This part joins a bought swivel castor to the frame. Heights are from the floor; lengths run outward from the drive axle's line.

- Floor plate: top at 34, with two M6 threads at 75, 18 either side of the castor's line. A well of 62 radius surrounds the swivel.
- Castor: swivel at 160; top plate 58 square at height 100, with M5 clearance holes on a 42 square. Its wheel swings within 59 of the swivel.
- Frame upright: 20 square, M5 thread in its lower end, standing on your part at 183.
- Shelf spacer: M5, 8 across flats, standing at 116, 21 toward the robot's centre line.

The upright is cut to suit your thickness. When the robot rocks on to two castors, each pushes up with 220 N, up to 20 outside its swivel. Floors are mopped wet. One piece must serve all four corners: 240 a year.

The castor's top is 66 mm above the floor plate, so the part is a step: a foot on the plate, a wall, and a shelf over the castor. One strip of 5 mm steel, 60 wide, laser-cut and folded twice, does this without welding. Zinc plating protects it.

The wall's outer face is at 98, which is 62 from the swivel and 3 clear of the wheel. The weakest section is the foot's row of two 6.6 mm holes: 220 N × 105 mm = 23 N·m on 46.8 × 5² / 6 = 195 mm³ gives 118 MPa, half of yield.

At 5 mm the sheet also holds six turns of M5 thread for the castor's screws. The castor's plate covers the upright's screw, so its hole is countersunk from below. There is a spacer hole on both sides, though each corner uses one; that makes the piece fit all four.

The model, in build123d:

```python
"""Castor bracket. Steps up from the floor plate to carry a castor, an upright and the shelf; the origin lies on the floor, level with the axle."""

from build123d import *

UP = (0, 0, 1)
DOWN = (0, 0, -1)
SIDES = (-1, 1)
CLEAR = {3: 3.4, 4: 4.5, 5: 5.5, 6: 6.6}  # clearance holes, ISO 273 medium


def four(x, y, about=(0, 0)):
    return [(about[0] + sx * x, about[1] + sy * y) for sx in SIDES for sy in SIDES]


def mirrored(*points):
    return [(side * x, y) for side in SIDES for x, y in points]


FLOOR_Z = 28
FLOOR_T = 6
FLOOR_TOP = FLOOR_Z + FLOOR_T
COLUMN_Y = 183
CASTOR_Y = 160
CASTOR_H = 100
CASTOR_HOLES = 42
MOUNT_T, MOUNT_W, MOUNT_TOE, MOUNT_WALL, MOUNT_END, MOUNT_SCREW = 5, 60, 64, 98, 196, (18, 75)  # castor brackets, from the axle outward
SHELF_POST_Y = 116


def at(point, way=UP):
    """A place whose z axis points the given way."""
    return Location(Plane(origin=point, z_dir=way))


def holes(places, d, depth=None):
    with Locations(*places):
        Hole(d / 2, depth)


def folded_section(plane, middle_line, t, radius=None):
    """The section of folded sheet about its middle line; the inside radius is one thickness unless given."""
    with BuildSketch(plane) as section:
        with BuildLine() as line:
            FilletPolyline(*middle_line, radius=(radius or t) + t / 2)
        trace(line.edges(), line_width=t)
    return section.sketch


mid, across = MOUNT_T / 2, CASTOR_HOLES / 2
step = [(MOUNT_TOE, FLOOR_TOP + mid), (MOUNT_WALL - mid, FLOOR_TOP + mid), (MOUNT_WALL - mid, CASTOR_H + mid), (MOUNT_END, CASTOR_H + mid)]
with BuildPart() as bracket:
    extrude(folded_section(Plane.YZ, step, MOUNT_T), amount=MOUNT_W / 2, both=True)
    holes(mirrored(MOUNT_SCREW), CLEAR[6])
    holes(four(across, across, (0, CASTOR_Y)), 5)
    holes(mirrored((across, SHELF_POST_Y)), CLEAR[5])
    with Locations(at((0, COLUMN_Y, CASTOR_H), DOWN)):
        CounterSinkHole(CLEAR[5] / 2, 2.24 * 5 / 2, counter_sink_angle=90)

result = bracket.part
```
